Design the longest motor arm of a six-rotor drone, 2,000 a year, which holds a motor with M3 holes on 16 × 19 mm or M2 holes on 12 × 16 mm and must survive a 10 N upward knock there. Inboard of the motor axis, a pair of clamping plates covers the arm from 117.5 mm, M3 screws pass through it on its centre line at 122 and 135.7 mm, and a flight controller's M3 screw stands 6.4 mm to one side of that line at 137.2 mm. One shape must serve left and right; leads and a speed controller are tied along it, and low mass matters.

With the motor 117.5 mm beyond the clamp, bending decides everything. The weakest section is in the inner truss bay, 99.5 mm from the motor, where two rails and the central web leave about 8.1 mm. In 4 mm phenolic laminate that gives 995 / (8.1 × 4² / 6) = 46 MPa against 100. In 3 mm it would be 82, with too little left for notches.

The inner bay therefore has 2.5 mm rails and R2.5 where its webs meet the boss. The outer bay, with less moment, has 2 mm rails and R1. Four triangles lighten the rest, and all the windows take ties.

The root narrows from 18.2 mm toward its end. At full width it would run into the controller's screw; tapered, it clears by about 1 mm. The outline is symmetrical, so one routed part serves both sides. The arm remains flexible, at an estimated 1.1 mm/N.

CAD program (CadQuery, mm):

```python
"""Side arm. The origin is on the motor's axis, at the underside; x runs outward, so places inboard are negative."""

import cadquery as cq

ARM_T = 4
M3_CLEAR, M2_CLEAR = 3.2, 2.2  # ISO 273, fine
ROOT_HOLE = 3.05  # fitted to M3, and drilled within 0.02 of place: the bolts set each arm's heading
LEAD_IN = 0.3  # chamfer under each fitted hole
CORNER_R = 1  # tips of the windows
BOLTS = [(-135.7, 0), (-122, 0)]
ROOT_U = -122  # where the root begins to narrow
ROOT_END, ROOT_HALF = 4.5, 2.6  # past the inner bolt, and half the width there
NECK_U, ARM_TAPER = -13.5, 0.011
NECK_HALF = 7.9
PAD_HALF, PAD_SHOULDER_U, PAD_CORNER_U, PAD_TIP_U, PAD_TIP_R, PAD_BULGE_R = 11.7, -9, 10.2, 14.8, 15, 3.2
MOTOR_BORE = 8.5
MOTOR_M3 = (16, 19)  # 22xx motor base, M3 on 16 x 19
MOTOR_M2 = 16  # 18xx motor base, M2 on 12 x 16
BAY_U = (-40.7, -93)  # crossings of the truss
WEB_SLOPE, WAIST_U, WAIST_HALF = 0.45, 6.5, 1.2
WAIST_R = (CORNER_R, 2.5)
BOSS_PEAK, BOSS_R, BOSS_HOLE = 4.5, 5, 2.5
RAILS = [2, 2.5]
TRIANGLES = [(-16.2, -28, 4.6), (-65.2, -53.2, 4.5), (-68, -79.5, 4.5), (-114, -105.5, 3.9)]  # base, apex, half width


def rounded(corners):
    """A polygon of (x, y, radius) corners."""
    wire = cq.Wire.makePolygon([cq.Vector(x, y, 0) for x, y, _ in corners], close=True)
    for x, y, r in corners:
        corner = min(wire.Vertices(), key=lambda v: (v.Center() - cq.Vector(x, y, 0)).Length)
        wire = wire.fillet2D(r, [corner])
    return wire


def symmetric(half):
    """A polygon from the corners of its half above the x axis."""
    return rounded(half + [(x, -y, r) for x, y, r in reversed(half) if y])


def pair(corners):
    """A polygon and its mirror image about the x axis."""
    return [rounded([(x, side * y, r) for x, y, r in corners]) for side in (1, -1)]


def both_sides(points):
    return [(x, side * y) for x, y in points for side in (1, -1)]


def arm_half(u):
    return NECK_HALF + (NECK_U - u) * ARM_TAPER


def arm_outline():
    root = BOLTS[0][0] - ROOT_END
    return symmetric([
        (PAD_TIP_U, 0, PAD_TIP_R), (PAD_CORNER_U, PAD_HALF, 0.5), (PAD_SHOULDER_U, PAD_HALF, 1), (NECK_U, NECK_HALF, 1.5),
        (ROOT_U, arm_half(ROOT_U), 3), (root, ROOT_HALF, 3),
    ])


def bay_windows(u, rail, waist_r):
    """The windows on both sides of a crossing and its boss."""
    edge = arm_half(u) - rail
    reach = WAIST_U + (edge - WAIST_HALF) / WEB_SLOPE
    return pair([
        (u - reach, edge, CORNER_R), (u - WAIST_U, WAIST_HALF, waist_r), (u, BOSS_PEAK, BOSS_R),
        (u + WAIST_U, WAIST_HALF, waist_r), (u + reach, edge, CORNER_R),
    ])


part = (
    cq.Workplane("XY")
    .newObject([arm_outline()])
    .toPending()
    .extrude(ARM_T)
    .pushPoints(both_sides([(0, MOTOR_M3[1] / 2)]))
    .circle(PAD_BULGE_R)
    .extrude(ARM_T)
    .edges("|Z")
    .edges(cq.selectors.BoxSelector((-PAD_BULGE_R, -PAD_HALF - 1, -1), (PAD_BULGE_R, PAD_HALF + 1, ARM_T + 1)))
    .fillet(2)
)

# Shaft opening, M3 slots and M2 notches
part = part.pushPoints([(0, 0)]).circle(MOTOR_BORE / 2).cutBlind(ARM_T)
for angle in (45, -45):
    part = part.pushPoints([(0, 0)]).slot2D(MOTOR_M2 + M2_CLEAR, M2_CLEAR, angle).cutBlind(ARM_T)
part = (
    part.polarArray(sum(MOTOR_M3) / 4, 0, 360, 4)
    .slot2D((MOTOR_M3[1] - MOTOR_M3[0]) / 2 + M3_CLEAR, M3_CLEAR)
    .cutBlind(ARM_T)
)

windows = []
for bay in zip(BAY_U, RAILS, WAIST_R):
    windows += bay_windows(*bay)
for base, apex, half in TRIANGLES:
    windows.append(symmetric([(apex, 0, CORNER_R), (base, half, CORNER_R)]))
part = part.cut(cq.Workplane("XY").newObject(windows).toPending().extrude(ARM_T))

part = part.pushPoints([(u, 0) for u in BAY_U]).circle(BOSS_HOLE / 2).cutBlind(ARM_T)

underside = cq.Workplane(cq.Plane(origin=(0, 0, 0), xDir=(1, 0, 0), normal=(0, 0, -1)))
part = part.copyWorkplane(underside).pushPoints(BOLTS).cskHole(ROOT_HOLE, ROOT_HOLE + 2 * LEAD_IN, 90)

result = part
```
